The fixed friction face of a motor's holding brake. A disc is pressed against it, and it closes the brake as a unit that can be tested on the bench.

Datum: the friction face, on the shaft axis.

- Disc lining: 56 to 76.5 mm diameter, pressed on with 900 N; up to 13.5 N m on this face.
- Three spacers, 8 mm outside and 12 mm long, stand on the datum face on an 86 mm circle at 15, 135 and 255°. M4 screws pass through them from this part's far side.
- A toothed hub, 46 mm over its tips, turns in the middle.
- On the far side, live soldered wire ends stand 7.8 mm from the datum. Nothing, screw heads included, may come closer to them than 3 mm.
- Motor leads pass at 50 mm radius.
- The face must be flat, since it helps set a 0.2 mm air gap.
- 100 °C, dry; 6,000 a year.

With 7.8 mm to the live wire ends and 3 mm to be kept free, plate and screw heads share 4.8 mm. So the heads are sunk. The plate is 3.8 mm thick and leaves 4 mm of air.

It is mild steel, blanked and then ground on both faces for flatness. Three 4.5 mm holes are drilled and countersunk at 90° to 9 mm. The countersink is 2.25 mm deep and leaves 1.55 mm of full hole below it. Each screw takes 300 N of the springs' force and about 105 N of the torque.

The bore of 50 mm clears the hub's teeth by 2 mm all round and still backs the whole lining, which begins at 56 mm. The outside is 98 mm: it gives the 8 mm spacers their full seat, with 2 mm beyond, and stays 1 mm inside the passing leads.

A phosphate coat protects the faces. It must be ordered dry, without the usual oil, which would get onto the lining and let the brake slip.

The part in FreeCAD (millimetres):

```python
"""Brake plate. z = 0 is the far side, where the screw heads are sunk; the friction face, the brief's datum, is at z = 3.8 and looks toward +z."""

import math
import FreeCAD as App
import Part
from FreeCAD import Vector

CLEAR = {2.5: 2.9, 3: 3.4, 4: 4.5, 5: 5.5}  # clearance holes
BRAKE_D = 98
BRAKE_PCD = 86
BRAKE_SCREW_ANGLE = 15
BRAKE_SCREWS = 3
BRAKE_PLATE_T = 3.8
BRAKE_PLATE_BORE = 50


def polar(radius, angle):
    return radius * math.cos(math.radians(angle)), radius * math.sin(math.radians(angle))


def circle_of(pcd, count, start=0):
    return [polar(pcd / 2, start + 360 * k / count) for k in range(count)]


BRAKE_POSTS = circle_of(BRAKE_PCD, BRAKE_SCREWS, BRAKE_SCREW_ANGLE)


def tube(bore, outside, length):
    return Part.makeCylinder(outside / 2, length).cut(Part.makeCylinder(bore / 2, length))


SUNK_HEAD_D = 9  # ISO 10642 M4

plate = tube(BRAKE_PLATE_BORE, BRAKE_D, BRAKE_PLATE_T)
for x, y in BRAKE_POSTS:
    plate = plate.cut(Part.makeCylinder(CLEAR[4] / 2, BRAKE_PLATE_T, Vector(x, y, 0)))
    # 90 degree countersink: as deep as its radius
    plate = plate.cut(Part.makeCone(SUNK_HEAD_D / 2, 0, SUNK_HEAD_D / 2, Vector(x, y, 0)))

result = plate
Part.show(result)
```
